- Fills the space between a drum clamp's frame and the welded box that holds it, one on each side.
- Datum: the line of three M10 screws that clamp frame, packer and box side together; z = 0 at the top screw, the others 43 and 86 mm below.
- Gap: nominally 12 mm. Thin shims, chosen from 0.5 to 3 mm, must make up the box's welding error.
- The frame's heel is 30 mm wide, from 16 mm in front of the screws to 14 mm behind them. It runs from 16 mm above the top screw down to the box's floor, 263 mm below it.
- A pivot pin's end with its retaining ring stands out of the frame 110 mm in front of the screws, 188 mm down. Keep 12 mm clear of its axis.
- 60 a year.

The packer has to be thick enough to fill most of the gap and thin enough to leave room for adjustment. At 10 mm it leaves a nominal 2 mm for shims, inside their range of 0.5 to 3 mm both ways.

Its working part is a strip that copies the frame's heel, 30 mm wide and 279 mm high, with three 11 mm holes for the M10 screws. It stands on the box's floor like the frame does, so screws, frame and box side are backed over the heel's whole height.

From the strip a leaf runs forward along the frame, with a long slot in it. Its front edge slants and passes about 16 mm from the pin's axis.

The plate mainly sees clamping pressure, so ordinary S355 is enough. Laser cutting gives outline, slot and holes in one step. Zinc plating protects the faces, because paint would creep under the screws' clamping force.

CAD program (build123d, mm):

```python
"""Jaw packer, drawn flat: x runs to the rear and y up, and the top screw, the brief's zero, stands at (456, -86)."""

from functools import cache
from build123d import *

CLAMP_FRONT = 440
CLAMP_TOP = -67
CLAMP_FLOOR = -349
CLAMP_SCREWS = [(456, z) for z in (-86, -129, -172)]
HEEL_X = 470
JAW_PACKER_T = 10
CLEAR = {5: 5.5, 6: 6.6, 8: 9, 10: 11, 12: 13.5, 16: 17.5, 20: 22}


def holes(d, points):
    """Round holes in the sketch."""
    with Locations(*points):
        Circle(d / 2, mode=Mode.SUBTRACT)


JAW_HEEL = [(CLAMP_FRONT, CLAMP_FLOOR), (HEEL_X, CLAMP_FLOOR), (HEEL_X, CLAMP_TOP - 3), (CLAMP_FRONT, CLAMP_TOP - 3), (CLAMP_FRONT, -107)]


@cache
def make_jaw_packer():
    with BuildPart() as plate:
        with BuildSketch():
            Polygon(*JAW_HEEL, (346, -114), (371, -357), align=None)
            holes(CLEAR[10], CLAMP_SCREWS)
            with Locations((400, -232)):
                SlotOverall(150, 22, 96, mode=Mode.SUBTRACT)
        extrude(amount=JAW_PACKER_T)
    return plate.part


result = make_jaw_packer()
```
